The shaft of a servo motor: 7,000 rpm, 11.3 N m peak, 410 N radially in the middle of its free end.

Places in mm from the mounting face; plus is the driven side.

- Hub: 14 k6, from 0 to +30, key 5 x 5 x 20; it stops against a shoulder.
- Rubber seal for 17 mm: -3 to -10.
- Front bearing 17 x 12: -12 to -24, with a 17 x 1 circlip in front.
- Flame path: fixed bore 22 H7, -25.5 to -51, with 0.25 to 0.28 play.
- Rotor core, bore 20.1: -58 to -138, on two keys 4 x 4 x 36. A pressed ring, bore 20 x 5, at each end.
- Rear bearing 12 x 10: -204.35 to -214.35.
- Loose spacer, bore 10, between rear bearing and sensor rotor: -214.35 to -220.35.
- Sensor rotor, bore 10: -220.35 to -236.35, key 2 x 2 x 10, clamped from behind by an M4 screw.
- Core and sensor must be in angular line.
- 1,500 a year.

Everything slides on from one end or the other, so the diameters fall both ways from the 21.75 mm flame journal. To the front come 17 and 14 mm; to the rear 20.04, 17, 12 and 10 mm.

C45 bar is turned, the keyways are milled, and the seats are ground between 60° centres. The seal's track and the hub's shoulder are induction hardened, since a lip runs on one and a hub presses on the other.

Bending peaks in the relief groove at the front bearing, 16.6 mm across: 13.2 N m gives 29 MPa. With the peak torque, the hub's relief groove, 13.6 mm across, is worse: 25 MPa of bending and 23 MPa of shear make 47 MPa together. That is low, so bearing and hub sizes set the diameters.

The core's seat is 20.04 mm: the rings press on by 0.04, while the core slides on with 0.06 to spare. All keyways lie in one line, which clocks the sensor to the core.

The shoulder's front edge is chamfered gently for the seal and keeps a flat land out to 16.4 mm for the hub. The seal's free lip is smaller than that land, so the seal goes on over a fitting sleeve. The rear end stops 0.5 mm inside the sensor rotor, so the screw clamps the rotor and not the shaft.

CAD program (FreeCAD, mm):

```python
"""Shaft."""

import math
import FreeCAD as App
import Part
from FreeCAD import Vector

PITCH = {3: 0.5, 4: 0.7, 5: 0.8, 16: 1.5, 20: 1.5}
STACK_X, LAM_T, LAMS = -58, 0.5, 160
STACK_L = LAM_T * LAMS
SHAFT_D, SHAFT_L = 14, 30  # k6 shaft end to DIN 748, centre hole DIN 332 DS M5
END_FIT = 0.01
KEY_W, KEY_L, KEY_DEPTH, KEY_Z = 5, 20, 3, 16
KEY_FIT = 0.03
FRONT_HOLE, FRONT_CENTRE, REAR_HOLE, REAR_CENTRE = (5, 12.5, 17), 8, (4, 10, 13), 6
FRONT_BEARING, FRONT_BEARING_X = (17, 40, 12, 24.4), -24  # 6203: bore, outside, width, inner ring
REAR_BEARING, REAR_BEARING_X = (12, 32, 10, 18.4), -214  # 6201
BEARING_FIT = 0.01  # k5
SHAFT_CLIP = (16.2, 1.1, 1)  # DIN 471
FLAME_D = 22
FLAME_PLAY = 0.25
CORE_SEAT, RING_FIT, REAR_SHAFT_D = 20, 0.04, 17
UNDERCUT_W, UNDERCUT = 2, 0.4  # grinding reliefs, on the diameter
CORE_KEY, RESOLVER_KEY = (4, 36, 2.5, 1.8), (2, 10, 1.2, 1)  # DIN 6885 A: width, length, depth in the shaft and in the hub
ROWS = 4
ROW_L = STACK_L / ROWS
RING_T = 5
SET_BACK = 0.35
RESOLVER_X = -220
RESOLVER_L = 16
RESOLVER_BORE = 10


def tan(degrees):
    return math.tan(math.radians(degrees))


def lathe_section(outline):
    """Half section inside (diameter, z) points, to be revolved."""
    points = [Vector(d / 2, 0, z) for d, z in outline]
    return Part.Face(Part.makePolygon(points + points[:1]))


def revolve(section):
    return section.revolve(Vector(0, 0, 0), Vector(0, 0, 1), 360)


def blind_hole(d, depth, drill_d, drill_depth, point=118):
    """A tapped or reamed hole from z = 0 downward, with the drilled hole under it."""
    tip = drill_depth + drill_d / 2 / tan(point / 2)
    return revolve(lathe_section([(0, 0), (d, 0), (d, -depth), (drill_d, -depth), (drill_d, -drill_depth), (0, -tip)]))


def tapped_hole(m, depth, drill_depth, point=140):
    return blind_hole(m, depth, m - PITCH[m], drill_depth, point)


def from_below(x, y, z):
    """Place of a hole that is drilled toward +z."""
    return App.Placement(Vector(x, y, z), App.Rotation(Vector(1, 0, 0), 180))


CLIP_Z = FRONT_BEARING_X + FRONT_BEARING[2]
RING_FRONT, RING_BACK = STACK_X + RING_T, STACK_X - STACK_L - RING_T
REAR_SEAT_X, RESOLVER_ROTOR_X = REAR_BEARING_X - SET_BACK, RESOLVER_X - SET_BACK
REAR_SHOULDER, SHAFT_END = REAR_SEAT_X + REAR_BEARING[2], RESOLVER_ROTOR_X - RESOLVER_L + 0.5
END_SEAT = (SHAFT_D + END_FIT, 0, SHAFT_L)
FRONT_SEAT = (FRONT_BEARING[0] + BEARING_FIT, FRONT_BEARING_X, 0)
FLAME_SEAT = (FLAME_D - FLAME_PLAY, RING_FRONT, FRONT_BEARING_X)
ROTOR_SEAT = (CORE_SEAT + RING_FIT, RING_BACK - 1, RING_FRONT)
REAR_SEAT = (REAR_BEARING[0] + BEARING_FIT, REAR_SEAT_X + 0.5, REAR_SHOULDER)
RESOLVER_PIN = (RESOLVER_BORE - 0.02, SHAFT_END, REAR_SEAT_X + 0.5)
SHAFT_GROOVES = [(SHAFT_D - UNDERCUT, 0, UNDERCUT_W), (SHAFT_CLIP[0], CLIP_Z, SHAFT_CLIP[1]),
                 (FRONT_BEARING[0] - UNDERCUT, FRONT_BEARING_X, UNDERCUT_W), (CORE_SEAT - UNDERCUT, RING_FRONT - UNDERCUT_W, UNDERCUT_W),
                 (REAR_BEARING[0] - UNDERCUT, REAR_SHOULDER - UNDERCUT_W, UNDERCUT_W)]
SHOULDER_LEAD = (1.1, 0.6)  # length, and drop on the diameter
END_KEYWAY = (KEY_W, KEY_L, SHAFT_D / 2 - KEY_DEPTH, KEY_Z)
CORE_KEYWAYS = [(*CORE_KEY[:2], CORE_SEAT / 2 - CORE_KEY[2], STACK_X - k * ROW_L) for k in range(1, ROWS, 2)]
RESOLVER_KEYWAY = (*RESOLVER_KEY[:2], RESOLVER_BORE / 2 - RESOLVER_KEY[2], RESOLVER_ROTOR_X - RESOLVER_L / 2 + 1)


def shaft_outline():
    """From the drive end to the rear end."""
    end, front, flame, rotor, rear, pin = END_SEAT, FRONT_SEAT, FLAME_SEAT, ROTOR_SEAT, REAR_SEAT, RESOLVER_PIN

    def lead(seat, z, way, length, drop):
        return [(seat[0] - drop, z), (seat[0], z + way * length)][::-way]

    return [*lead(end, SHAFT_L, -1, 0.8, 1.6), (end[0], 0), *lead(front, 0, -1, *SHOULDER_LEAD), (front[0], front[1]), (flame[0], flame[2]), (flame[0], flame[1]),
            (rotor[0], rotor[2]), *lead(rotor, rotor[1], 1, 1, 0.6), (REAR_SHAFT_D, rotor[1]), (REAR_SHAFT_D, rear[2]), (rear[0], rear[2]),
            *lead(rear, rear[1], 1, 0.8, 0.6), (pin[0], pin[2]), *lead(pin, SHAFT_END, 1, 0.5, 1)]


def keyway(width, length, floor, z):
    """A round-ended slot along the shaft, open toward +x from its floor."""
    r = width / 2
    h = length / 2 - r
    a, b = Vector(floor, -r, z - h), Vector(floor, r, z - h)
    c, d = Vector(floor, r, z + h), Vector(floor, -r, z + h)
    slot = Part.Wire([
        Part.Arc(a, Vector(floor, 0, z - length / 2), b).toShape(),
        Part.LineSegment(b, c).toShape(),
        Part.Arc(c, Vector(floor, 0, z + length / 2), d).toShape(),
        Part.LineSegment(d, a).toShape(),
    ])
    return Part.Face(slot).extrude(Vector(SHAFT_D, 0, 0))


shaft = revolve(lathe_section([(0, SHAFT_L), *shaft_outline(), (0, SHAFT_END)]))
for d, z, width in SHAFT_GROOVES:
    shaft = shaft.cut(revolve(lathe_section([(d, z), (FLAME_D + 2, z), (FLAME_D + 2, z + width), (d, z + width)])))
shaft = shaft.removeSplitter()

for place, hole, centre in ((App.Placement(Vector(0, 0, SHAFT_L), App.Rotation()), FRONT_HOLE, FRONT_CENTRE),
                            (from_below(0, 0, SHAFT_END), REAR_HOLE, REAR_CENTRE)):
    shaft = shaft.cut(tapped_hole(*hole).transformed(place.toMatrix()))
    depth = centre / 2 / tan(30)
    cone = Part.makeCone(0, centre / 2, depth, Vector(0, 0, -depth))  # 60 degree centre
    shaft = shaft.cut(cone.transformed(place.toMatrix()))

for width, length, floor, z in (END_KEYWAY, *CORE_KEYWAYS, RESOLVER_KEYWAY):
    shaft = shaft.cut(keyway(width - KEY_FIT, length, floor, z))

result = shaft.removeSplitter()
Part.show(result)
```
